Under the flat phantom, a scissor jack lifts the phone against the phantom's floor. Between jack and phone holder we need a back plate. Measure from the middle of its lower edge, which stands on the jack's top plate, 190 x 150 mm.

Two side cheeks flank it, 190 mm apart inside, with 4.5 mm holes 60 and 300 mm up. The phone holder is a slotted bracket that slides sideways and is clamped at two points, 76 and 26 mm to the left, both 337 mm up, by knobs with M6 nylon studs. A disc is held by an M6 screw in the middle, 260 mm up.

The phone is pressed up with 20 N, 123 mm in front. Metal must stay 50 mm away from it, and phantom liquid may drip. We need 30 a year.

The load is small: 20 N at 123 mm is 2.5 N m. Across a 190 x 12 mm section, less the two clamping holes, that is about 0.6 N/mm². So the plate can be plastic throughout, which keeps metal away from the phone. Acetal doesn't mind the liquid and takes a thread well.

The outline is a plain rectangle, 190 wide and 350 high, sawn from 12 mm sheet, milled to size and then drilled and tapped in a jig. A laser is no choice here: acetal this thick melts and burns easily, gives off formaldehyde, and would be left with slanting edges. The full width meets both cheeks, so they hold it square. Each long edge has two M4 threads, 10 mm deep in the middle of the thickness, at 60 and 300 mm.

Three M6 threads go through the face: two for the clamping knobs and one for the disc. With the threads in the plate, the operator loosens the knobs from the front with one hand and has no nut to hold behind. The top edge leaves 10 mm of plastic above the upper threads.

CAD program (CadQuery, mm):

```python
"""Fixture upright. The origin is the middle of the lower edge, on the front face; y is up, and z points to the front."""

import cadquery as cq

PITCH = {3: 0.5, 4: 0.7, 5: 0.8, 6: 1, 8: 1.25, 10: 1.5}
TAP_DRILL = {3: 2.5, 4: 3.3, 5: 4.2, 6: 5, 8: 6.8}

PLASTIC_T = 12
JACK_W = 190
MAST_H = 350
MAST_SCREWS = (60, 300)
DIAL_Z = 260
MAST_KNOBS = ((-76, 337), (-26, 337))


def holes(way, d, depth):
    """Plain holes, into the side face that looks along way * x."""
    return (
        cq.Workplane("YZ", origin=(way * JACK_W / 2, 0, -PLASTIC_T / 2))
        .pushPoints([(z, 0) for z in MAST_SCREWS])
        .circle(d / 2)
        .extrude(-way * depth)
    )


def tapped(way, d, depth):
    """Blind threads, with the core hole three pitches deeper."""
    return holes(way, d, depth).union(holes(way, TAP_DRILL[d], depth + 3 * PITCH[d]))


plate = (
    cq.Workplane("XY", origin=(0, 0, -PLASTIC_T))
    .box(JACK_W, MAST_H, PLASTIC_T, centered=(True, False, False))
    .faces(">Z")
    .workplane(origin=(0, 0, 0))
    .pushPoints([*MAST_KNOBS, (0, DIAL_Z)])
    .hole(6)
)
for way in (-1, 1):
    plate = plate.cut(tapped(way, 4, 10))

result = plate
```
